- Carries three sensors under a centrifuge rotor: two that read magnets in it, and one that reads its temperature.
- Datum: rotor axis and the top of the chamber floor.
- Sensors: M5 studs, bodies 10 mm in diameter, 21 mm from shoulder to tip. They stand at radius 24, at 0 and ±40 degrees from +y. The tips belong 4 mm below the rotor's face, which is at height 29.
- Floor: aluminium, with a 64 mm hole on the axis and M4 threads at x = ±15, y = 43.
- In that hole hangs the motor, on rubber. Its screw heads end 6 mm below the floor's top; a 32 mm tower rises through the centre. It sways by up to 1 mm and must not be touched.
- Other parts begin at x = ±32.
- Vacuum: nothing that gives off gas. 400 a year.

The sensors must sit above the motor but not on it, since the motor sways. So a flat plate is screwed to the floor and overhangs the hole.

Its thickness follows from the heights: 29 − 4 − 21 = 4 mm, lying directly on the floor. That also gives each M5 stud five turns of thread. I take stainless steel 304: it needs no coating that could give off gas, and it is practically non-magnetic, so it leaves the magnets' field alone. It is laser cut, then drilled, tapped and tumbled.

The plate is 46 mm wide, from y = 11 to 50, and keeps 9 mm from its neighbours at the sides. A cut-out of 18 mm radius passes the tower with 2 mm to spare, twice its sway, and leaves 3.5 mm of metal beside each thread. Underneath, the motor's screw heads are 6 mm away. Two 4.5 mm holes at y = 43 take the M4 screws, on solid floor outside the 64 mm hole.

CAD program (OpenSCAD, mm):

```openscad
// Sensor plate.

$fn = 96;

SENSE_R = 24;
SENSE_ANGLE = 40;
PROBES = [for (k = [-1, 0, 1]) [SENSE_R * sin(k * SENSE_ANGLE), SENSE_R * cos(k * SENSE_ANGLE)]];

// the plate that they stand on
PERCH_W = 46;
PERCH_Y = [11, 50];
PERCH_T = 4;
PERCH_SCREWS = [[-15, 43], [15, 43]];
PERCH_R = 3;

TOWER_R = 16;

PROBE_D = 5;
SCREW_D = 4.5;
eps = 0.01;

module drill(points, d) {
    for (at = points)
        translate([at[0], at[1], -eps])
            cylinder(d = d, h = PERCH_T + 2 * eps);
}

module outline() {
    difference() {
        offset(r = PERCH_R)
            translate([-PERCH_W / 2 + PERCH_R, PERCH_Y[0] + PERCH_R])
                square([PERCH_W - 2 * PERCH_R, PERCH_Y[1] - PERCH_Y[0] - 2 * PERCH_R]);
        circle(r = TOWER_R + 2);
    }
}

difference() {
    linear_extrude(height = PERCH_T)
        outline();
    drill(PERCH_SCREWS, SCREW_D);
    drill(PROBES, PROBE_D);
}
```
